- Datum: the shoulder axis of a small robot arm, x along it, z up the arm.
- Job: join the shoulder servo, which swings with the arm, to the fork that carries the elbow.
- Servo: 38 mm wide along x, 20 mm deep, far end at z = 30. M2 threads, 6 mm deep, at (y, z): left side (±7.5, 28); right side (0, 28) and (±7, 20.5).
- Fork: stands on the plane z = 36.5, with four 2.4 mm holes on a 14 mm circle. Its M2 × 6 screws enter through 1.52 mm of sheet.
- Room: cheeks 50.2 mm apart on either side; discs of 10 mm radius about the axis, from 20.8 mm out.
- Load: 25 N across the arm at z = 58.5, when the shoulder stalls at 1.47 N m.
- 3,000 a year, indoors. Servos are changed often.

A U over the servo's far end reaches the threads on both sides and gives the fork a flat seat. It is laser-cut from 1.52 mm 5052, folded twice and anodised.

Inside it is 38.3 mm wide, so a 38 mm servo slides in without prying. The web's underside lies 5 mm above the case; the fork's screws end 2 mm short of the servo. Their M2 threads are tapped in the web, which saves holding four nuts in that gap.

The flanges are 23.5 mm long and end 13 mm from the axis, 3 mm clear of the discs. At z = 28 the stall gives 25 × 30.5 = 763 N mm. Shared by two sides with screws about 15 mm apart, that is some 25 N a screw.

Both flanges carry all five 2.2 mm holes, so the holder fits either way round. The web also has two slots and an 8 mm centre hole.

The model, in FreeCAD:

```python
"""Servo holder. Origin on the shoulder axis; the web lies over the servo's far end."""

import math

import FreeCAD as App
import Part
from FreeCAD import Vector

SHEET = 1.52
BEND_RATIO = 1  # inside radius over thickness, the least that 5052 takes
HORN_PCD, CENTRE_HOLE = 14, 8  # four screws round a centre hole, at every joint
HORN_HOLES = [(HORN_PCD / 2, 0), (0, HORN_PCD / 2), (-HORN_PCD / 2, 0), (0, -HORN_PCD / 2)]
TWIN_H = 38
HOLDER_PLAY = 0.3  # the servo lies against the right flange
HOLDER_W, HOLDER_TOP, HOLDER_L, HOLDER_R = TWIN_H + HOLDER_PLAY + 2 * SHEET, 36.5, 23.5, 4
HOLDER_LEFT, HOLDER_RIGHT = [(-7.5, 28), (7.5, 28)], [(0, 28), (-7, 20.5), (7, 20.5)]
LINK_W = 20
WEB_SLOT, WEB_SLOT_X = (12, 2.4), 11.7


def u_section(width, height, thickness=SHEET):
    """A folded U that stands on its web, outside sizes."""
    inner = BEND_RATIO * thickness
    outer = inner + thickness
    w = width / 2
    c = w - outer  # bend centres at (-c, outer) and (c, outer)
    d = math.sqrt(0.5)

    def line(x1, y1, x2, y2):
        return Part.LineSegment(Vector(x1, y1, 0), Vector(x2, y2, 0)).toShape()

    def bend(start, side, radius, end):
        middle = Vector(side * (c + radius * d), outer - radius * d, 0)
        return Part.Arc(Vector(*start, 0), middle, Vector(*end, 0)).toShape()

    return Part.Face(Part.Wire([
        line(-w, height, -w, outer),
        bend((-w, outer), -1, outer, (-c, 0)),
        line(-c, 0, c, 0),
        bend((c, 0), 1, outer, (w, outer)),
        line(w, outer, w, height),
        line(w, height, w - thickness, height),
        line(w - thickness, height, w - thickness, outer),
        bend((w - thickness, outer), 1, inner, (c, thickness)),
        line(c, thickness, -c, thickness),
        bend((-c, thickness), -1, inner, (-w + thickness, outer)),
        line(-w + thickness, outer, -w + thickness, height),
        line(-w + thickness, height, -w, height),
    ]))


def horn_pattern(screw_hole, z, centre=CENTRE_HOLE):
    pattern = [Part.makeCylinder(centre / 2, SHEET, Vector(0, 0, z))]
    for x, y in HORN_HOLES:
        pattern.append(Part.makeCylinder(screw_hole / 2, SHEET, Vector(x, y, z)))
    return pattern


def web_slot(x, z):
    """A slot along Y through the web, overall sizes."""
    length, width = WEB_SLOT
    r = width / 2
    s = length / 2 - r
    a, b = Vector(x - r, -s, z), Vector(x + r, -s, z)
    c, d = Vector(x + r, s, z), Vector(x - r, s, z)
    outline = Part.Wire([
        Part.Arc(a, Vector(x, -length / 2, z), b).toShape(),
        Part.LineSegment(b, c).toShape(),
        Part.Arc(c, Vector(x, length / 2, z), d).toShape(),
        Part.LineSegment(d, a).toShape(),
    ])
    return Part.Face(outline).extrude(Vector(0, 0, SHEET))


section = u_section(HOLDER_W, HOLDER_L)
section.Placement = App.Placement(Vector(0, -LINK_W / 2, HOLDER_TOP), App.Rotation(Vector(1, 0, 0), -90))
holder = section.extrude(Vector(0, LINK_W, 0))

# corners of the flange ends
corners = [e for e in holder.Edges
           if e.BoundBox.ZMax < HOLDER_TOP - HOLDER_L + 0.01 and e.BoundBox.YLength < 0.01]
holder = holder.makeFillet(HOLDER_R, corners)

holes = [Part.makeCylinder(2.2 / 2, HOLDER_W + 2, Vector(-HOLDER_W / 2 - 1, y, z), Vector(1, 0, 0))
         for y, z in HOLDER_LEFT + HOLDER_RIGHT]
holder = holder.cut(holes)

web_z = HOLDER_TOP - SHEET
openings = horn_pattern(2, web_z)  # tapped M2
openings += [web_slot(x, web_z) for x in (WEB_SLOT_X, -WEB_SLOT_X)]
holder = holder.cut(openings)

result = holder
Part.show(result)
```
